Between the two middle levers of a grapple's jaw, the top of the gap between its cross tubes is open. Bridge it, so that the tubes work together and stumps cannot lodge there.

The root tube is 90 mm in diameter and the tie tube 80 mm, with 126 mm between centres. The levers' inner faces are 126 mm apart. A strap already closes the underside. Seen from the root tube's centre, the piece should touch that tube 79° round from the line to the tie tube. The two tubes bend with up to 48 kNm here. Rain and wet soil get in from above and must be able to leave. 150 a year.

A flat plate is enough. It lies tangent on the root tube and butts on the side of the tie tube, which fixes its length: 125.7 × sin 79° less 34 mm to the tie tube's surface, or 89 mm. Its width is the full 126 mm between the levers, so all four edges can be welded and the plate ties both tubes and both levers together.

I laser-cut it from 10 mm wear plate, 450 HB, since brash and stone rub across it; it is welded in with preheat.

The corners are rounded to R20. The two at the tie tube each leave an opening about 7 mm across beside the lever, which the welds must keep free. That end is the lower one when the jaw swings shut, and water that collects in the pocket runs out there. The two at the root tube lie on the tube itself and drain next to nothing. The shape is symmetrical, so it cannot be fitted the wrong way round.

CAD program (CadQuery, mm):

```python
"""Centre bridge, drawn flat about its own middle: x runs from the root tube to the tie tube, and the face z = 0 lies on the root tube.

The tubes are (x, y, radius) seen from the side, from the jaw's pivot. BRIDGE_ANGLE is measured from that x axis; the line to the tie tube falls 28 degrees below it, which makes the 79.
"""

from math import atan2, cos, degrees, dist, radians, sin
import cadquery as cq

BIG_TUBE, SMALL_TUBE = (159, 33, 45), (270, -26, 40)
LEVER_Y = 63
BRIDGE_T, BRIDGE_ANGLE, BRIDGE_R = 10, 51, 20


def heading(a, b):
    return degrees(atan2(b[1] - a[1], b[0] - a[0]))


CENTRE_BAY = (-LEVER_Y, LEVER_Y)
TUBE_SPAN, TUBE_SKEW = dist(BIG_TUBE[:2], SMALL_TUBE[:2]), radians(BRIDGE_ANGLE - heading(BIG_TUBE, SMALL_TUBE))
BRIDGE_L = TUBE_SPAN * sin(TUBE_SKEW) - (SMALL_TUBE[2] ** 2 - (BIG_TUBE[2] - TUBE_SPAN * cos(TUBE_SKEW)) ** 2) ** 0.5
bay = CENTRE_BAY

width = bay[1] - bay[0]
result = (
    cq.Workplane("XY")
    .rect(BRIDGE_L, width)
    .extrude(BRIDGE_T)
    .edges("|Z")
    .fillet(min(BRIDGE_R, width // 4))
)
```
